A hollow camera mast stands on the acetal lid of an underwater hull. This part lies between the two, and must keep the hull dry at 30 m if the mast cracks and floods. Below, the lid offers a Ø20 bore, eight M5 inserts on a Ø58 circle and its own face O-ring. Above comes the mast's foot, of stainless 316, Ø75 and flat underneath, with a centring spigot Ø29.9 × 3 and the same eight screws. A cable feed-through with a 10 mm long M8 thread and a 14 mm hexagon is screwed in from the hull's side, and seals by its own 9 × 1.5 O-ring, in a groove under the hexagon. Above it a plug and its lead need room. A side pull of 23 N may act 696 mm above the lid. Ten are needed a year, for fresh water.

The part is a bulkhead: closed inside its seals but for one threaded hole, and sealed on both faces. It is turned from 316, the same metal as the foot, so no couple forms where the two stay wet.

It is a Ø75 disc, 16 mm thick. A pilot of Ø19.84 × 6 drops into the lid's bore and also lengthens the M8 thread to 12 mm. On top, a Ø30 recess 10 mm deep centres the foot's spigot and leaves 7 mm of height for the plug.

The lid brings its own seal, so the underside stays plain. The top face gets a groove, 3.6 wide and 2 deep, for a 36 × 2.65 ring, between the recess and the screws. The side pull makes 16 N m at the lid, which eight screws at 29 mm radius hold with about 140 N in the worst one.

The part in FreeCAD (millimetres):

```python
"""Mast base. A bulkhead: the fisheye's line passes it in a potted gland with a socket at each end, so that a cracked mast doesn't flood the hull."""

import math

import FreeCAD as App
import Part
from FreeCAD import Vector

CLEAR = {2: 2.4, 2.5: 2.9, 3: 3.4, 4: 4.5, 5: 5.5, 10: 10.2}
GROOVE = {1: (1.4, 0.75), 1.5: (2, 1.15), 1.8: (2.5, 1.35), 2.65: (3.6, 2), 3.55: (4.8, 2.7)}
MAST_SEAL = (36, 2.65)
M8_SEAL = (9, 1.5)
MAST_FOOT_D = 75
MAST_BASE_T = 16
MAST_BOLT_R = 29
MAST_PILOT_D = 20
PILOT_L = 6
MAST_ROOM_D = 30
MAST_ROOM_FLOOR = 6


def polar(radius, angle):
    return radius * math.cos(math.radians(angle)), radius * math.sin(math.radians(angle))


def bolt_circle(radius, count, start=0):
    return [polar(radius, start + 360 * k / count) for k in range(count)]


def on(z, points):
    return [Vector(x, y, z) for x, y in points]


def groove_radii(seal):
    """The water presses from outside, so the ring lies against the inner wall."""
    return seal[0] / 2, seal[0] / 2 + GROOVE[seal[1]][0]


MAST_HOLES = bolt_circle(MAST_BOLT_R, 8, 22.5)


def chamfered(profile):
    """A closed outline of (r, z) in which a third number chamfers that corner."""
    points = []
    for before, corner, after in zip(profile[-1:] + profile, profile, profile[1:] + profile):
        if len(corner) == 2:
            points.append(corner)
            continue
        for r, z, *_ in (before, after):
            share = corner[2] / math.hypot(r - corner[0], z - corner[1])
            points.append((corner[0] + share * (r - corner[0]), corner[1] + share * (z - corner[1])))
    return points


def half_section(profile):
    points = [Vector(r, 0, z) for r, z in chamfered(profile)]
    return Part.Face(Part.makePolygon(points + points[:1]))


def turned(profile):
    return half_section(profile).revolve(Vector(0, 0, 0), Vector(0, 0, 1), 360)


def tube_profile(outside, bore, low, high):
    return [(bore / 2, low), (outside / 2, low), (outside / 2, high), (bore / 2, high)]


def holes(places, d, depth):
    """Holes that run down the z axis from each place."""
    return [Part.makeCylinder(d / 2, depth, place - Vector(0, 0, depth)) for place in places]


def seal_groove(place, seal):
    """A face groove for an O-ring, sunk down the z axis from its place."""
    inner, outer = groove_radii(seal)
    return turned(tube_profile(2 * outer, 2 * inner, -GROOVE[seal[1]][1], 0)).translated(place)


MAST_GLAND = 8, 14, 10, M8_SEAL  # thread, across flats, length of the thread, seal
MAST_BASE = [(MAST_GLAND[0] / 2, -PILOT_L), (MAST_PILOT_D / 2 - 0.08, -PILOT_L, 0.5), (MAST_PILOT_D / 2 - 0.08, 0), (MAST_FOOT_D / 2, 0, 0.5), (MAST_FOOT_D / 2, MAST_BASE_T, 0.6),
             (MAST_ROOM_D / 2, MAST_BASE_T, 0.5), (MAST_ROOM_D / 2, MAST_ROOM_FLOOR), (MAST_GLAND[0] / 2, MAST_ROOM_FLOOR)]

base = turned(MAST_BASE)
base = base.cut(seal_groove(Vector(0, 0, MAST_BASE_T), MAST_SEAL))
base = base.cut(holes(on(MAST_BASE_T, MAST_HOLES), CLEAR[5], MAST_BASE_T))

result = base
Part.show(result)
```
